A seeder hangs behind a field robot on a carrier. The carrier's middle plate must be tied to the robot's rear bumper, and this part makes that tie.

Requirements, from the centre of the bumper tube's section on the machine's centreline:
- The bumper is a steel tube 40 mm deep and 50 high, wall 3, outside corner radius 6. Its rear face lies 20 mm behind the datum. The section leans 8°, rear side up, and "behind" and "below" are measured along its faces.
- The carrier's plate is 8 mm thick and upright, its faces 4 mm either side of the centreline.
- One M10 bolt joins the two, 52 mm behind the datum and 10 below it.
- Load: 2.1 kN up or down at the bolt, the loaded seeder and carrier (73 kg) at three times gravity.
- Outdoors, in mud and wet grass.
- Ten a year.

The bolt sits 32 mm behind the bumper's face, so the part is a short cantilever. I cut it from 8 mm S355 plate by laser and weld its edge to the tube. It stands beside the carrier's plate, so the bolt clamps two flat faces.

The root is 38 mm high, which is the flat of a 50 mm tube between its corner radii, so the whole weld lies on flat steel. The load stays vertical while the lug leans with the tube, so its lever is 33 mm, and there it gives 2,100 × 33 / (8 × 38² / 6) = 36 MPa.

The outline drops toward the rear to centre its end on the bolt: there are 23 mm of plate above the hole's centre, 16 below and 18 behind it. The hole is 11 mm, which lets the bolt find the carrier's hole after welding. Corners of radius 14 and deburred edges leave nothing sharp at shin height. Paint, put on after welding, keeps off the rust.

The model, in build123d:

```python
"""Draw lug, in the leaning bumper's own axes: +x to the rear, +y to the right, +z up.

The centre of the bumper tube's section is at x = 310, z = 0. The plate is drawn about y = 0,
and is welded on 8 mm to the right of the machine's centreline, beside the carrier's plate.
"""

import math
from build123d import *

def sin(degrees):
    return math.sin(math.radians(degrees))


def tan(degrees):
    return math.tan(math.radians(degrees))


CLEAR = {3: 3.4, 4: 4.5, 5: 5.5, 6: 6.6, 8: 9, 10: 11, 12: 13.5, 16: 17}  # clearance holes
PLATE = 8
BUMPER_W = 40
BUMPER_REAR = 310
DRAW_HOLE = (362, -10)  # x and z of the bolt


def rounded(corners, closed=True):
    """Edges through the corners (u, v) or (u, v, radius)."""
    points, turns = [Vector(c[0], c[1]) for c in corners], []
    for k, (corner, p) in enumerate(zip(corners, points)):
        if len(corner) == 2 or not closed and k in (0, len(points) - 1):
            turns.append((p, p))
            continue
        a, b = (points[k - 1] - p).normalized(), (points[(k + 1) % len(points)] - p).normalized()
        half, r = a.get_angle(b) / 2, corner[2]
        turns.append((p + a * (r / tan(half)), p + (a + b).normalized() * (r / sin(half) - r), p + b * (r / tan(half))))
    edges = []
    for turn, following in zip(turns, turns[1:] + turns[:1] * closed):
        edges += [Edge.make_three_point_arc(*turn)] if len(turn) == 3 else []
        edges += [Edge.make_line(turn[-1], following[0])] if (following[0] - turn[-1]).length > 1e-6 else []
    return Wire(edges)


def outline(corners):
    face = Face(rounded(corners))
    return face if face.normal_at().Z > 0 else -face


def holes(d, spots):
    with Locations(*spots):
        Circle(d / 2, mode=Mode.SUBTRACT)


root = BUMPER_REAR + BUMPER_W / 2
with BuildPart() as lug:
    with BuildSketch(Plane.XZ):
        add(outline([(root, 19), (root, -19), (DRAW_HOLE[0] + 18, -30, 14), (DRAW_HOLE[0] + 18, 10, 14)]))
        holes(CLEAR[10], [DRAW_HOLE])
    extrude(amount=PLATE / 2, both=True)

result = lug.part
```
